Please design the main spring of a left prosthetic foot; we need 1,000 a year.

Datum: the leg's axis on the spring's flat top, 26.9 mm above the floor; x runs to the heel. The rear part rises rearward at 13.5°.

- Above: a rigid adapter, 52 mm wide, bears from x = 4 to 49.5, and over a rubber pad from 4 forward to its nose at -36.
- Through it: an M8 screw at (28, 0), M6 at (14.5, ±12.5), 4 mm dowels at (24.5, ±15).
- Below: a steel plate under the screw heads, x = 6 to 38, 42 mm wide; round it a foam heel block, x = -57 to 49.

Proof load is 2,240 N at x = -122, directed up and back at 33.5° to the rear part's normal. Each step brings 1,330 N, for 2 million steps. Both edges of the forefoot must stay down on an 8° side slope.

Room: x = -175 to 55, 65 mm wide, inside a sock. Expect sweat.

Stress at the adapter's nose sets the thickness. The load's lever there is 76 mm, so the moment is 170 N m. A section of 54 × 8 mm has 576 mm³ and sees 295 MPa. That calls for continuous glass plies, lengthwise in both faces, in a bakelite matrix; an unreinforced moulding would break. The plies are cured in a heated press, and a router cuts the rest.

From x = -64 the underside curves up at R150 through 20°, so the foot rolls over the ball. There the plate starts to thin, to 2.5 mm at the tips, which bend away and keep the ground's lever short.

A 2 mm slot back to x = -56 lets each toe follow a side slope. Its round root stays in full thickness. One toe alone under the proof load still sees about 460 MPa nominal there, which is the weak spot.

The holes are 8.4, 6.4 and 4.1 mm, all behind the bending zone. Outer edges are rounded R1 to spare the sock.

CAD program (CadQuery, mm):

```python
"""Keel, drawn with its rear part level; on the standing foot that part rises rearward at 13.5°."""

import math
import cadquery as cq

KEEL_T = 8  # from the heel to the rocker, which begins ahead of the slot's root
KEEL_REAR, KEEL_TIP = 52, -168
KEEL_W, BALL_W, BALL_X = 54, 60, -122
ROCKER_X, ROCKER_R, ROCKER_TURN = -64, 150, 20  # the curve under the ball
KEEL_TAPER = [(-90, 6), (-112, 4), (-135, 3), (KEEL_TIP, 2.5)]  # x, thickness: supple tips keep the ground's lever short
TOE_CORNER, TIP_R, KEEL_EDGE_R = (-165, 12), 4, 1
SLOT_W, SLOT_ROOT = 2, -56
SCREW_X = 28
SCREW_HOLE = 8.4
SIDE_X = 14.5
SIDE_Y = 12.5
SIDE_HOLE = 6.4
DOWEL_X = 24.5
DOWEL_Y = 15
DOWEL_HOLE = 4.1
LEAD_IN = 0.4
NOSE_X = -36


def sin(degrees):
    return math.sin(math.radians(degrees))


def cos(degrees):
    return math.cos(math.radians(degrees))


SCREW_AT, SIDES_AT, DOWELS_AT = [(SCREW_X, 0)], [(SIDE_X, y) for y in (-SIDE_Y, SIDE_Y)], [(DOWEL_X, y) for y in (-DOWEL_Y, DOWEL_Y)]
KEEL_HOLES = [(SCREW_HOLE, SCREW_AT), (SIDE_HOLE, SIDES_AT), (DOWEL_HOLE, DOWELS_AT)]


def keel_point(x, depth=0):
    """The point of the side view that lies depth above the keel's underside at x."""
    turn = math.degrees(math.asin(min(max(ROCKER_X - x, 0) / ROCKER_R, sin(ROCKER_TURN))))
    straight = max(ROCKER_X - x - ROCKER_R * sin(turn), 0)
    return x, ROCKER_R * (1 - cos(turn)) + (straight * sin(turn) + depth) / cos(turn) - KEEL_T


def keel_side(extra):
    """The laminate from the side, extra longer at both ends: even to past the slot's root, then thinning to the tips."""
    onward = (-cos(ROCKER_TURN), sin(ROCKER_TURN))
    tip_x, tip_z = keel_point(KEEL_TIP)
    return (
        cq.Workplane("XZ", origin=(0, BALL_W, 0))
        .moveTo(ROCKER_X, 0)
        .spline([keel_point(x, t) for x, t in KEEL_TAPER], tangents=[(-1, 0), onward], includeCurrent=True)
        .line(onward[0] * extra, onward[1] * extra)
        .lineTo(tip_x + onward[0] * extra, tip_z + onward[1] * extra)
        .lineTo(*keel_point(ROCKER_X - ROCKER_R * sin(ROCKER_TURN)))
        .threePointArc(keel_point(ROCKER_X - ROCKER_R * sin(ROCKER_TURN / 2)), (ROCKER_X, -KEEL_T))
        .lineTo(KEEL_REAR + extra, -KEEL_T)
        .lineTo(KEEL_REAR + extra, 0)
        .close()
    )


def keel_plan():
    heel_r = KEEL_W / 2
    return (
        cq.Workplane("XY", origin=(0, 0, -BALL_W))
        .moveTo(KEEL_REAR, 0)
        .threePointArc((KEEL_REAR - heel_r + heel_r * cos(45), heel_r * sin(45)), (KEEL_REAR - heel_r, heel_r))
        .lineTo(NOSE_X, KEEL_W / 2)
        .lineTo(BALL_X, BALL_W / 2)
        .tangentArcPoint(TOE_CORNER, relative=False)
        .tangentArcPoint((KEEL_TIP, SLOT_W / 2 + TIP_R), relative=False)
        .lineTo(KEEL_TIP, 0)
        .mirrorX()
    )


def slot_plan():
    """The split between the toes, with its round root and its mouth."""
    root_r = SLOT_W / 2
    return (
        cq.Workplane("XY", origin=(0, 0, -BALL_W))
        .moveTo(KEEL_TIP - TIP_R, 0)
        .lineTo(KEEL_TIP - TIP_R, root_r + TIP_R)
        .lineTo(KEEL_TIP, root_r + TIP_R)
        .threePointArc(
            (KEEL_TIP + TIP_R - TIP_R * cos(45), root_r + TIP_R - TIP_R * sin(45)),
            (KEEL_TIP + TIP_R, root_r),
        )
        .lineTo(SLOT_ROOT - root_r, root_r)
        .threePointArc((SLOT_ROOT - root_r + root_r * cos(45), root_r * sin(45)), (SLOT_ROOT, 0))
        .mirrorX()
    )


def keel_pressing():
    """The laminate as it leaves the press: tapered by its plies, and with rounded edges that spare the sock."""
    return (
        keel_side(TIP_R)
        .extrude(2 * BALL_W)
        .intersect(keel_plan().extrude(2 * BALL_W))
        .edges("(<X and |Y) or (not (|Y or |Z))")
        .fillet(KEEL_EDGE_R)
    )


keel = keel_pressing().cut(slot_plan().extrude(2 * BALL_W))
for d, places in KEEL_HOLES:
    keel = keel.copyWorkplane(cq.Workplane("XY")).pushPoints(places).cskHole(d, d + 2 * LEAD_IN, 90)

result = keel
```
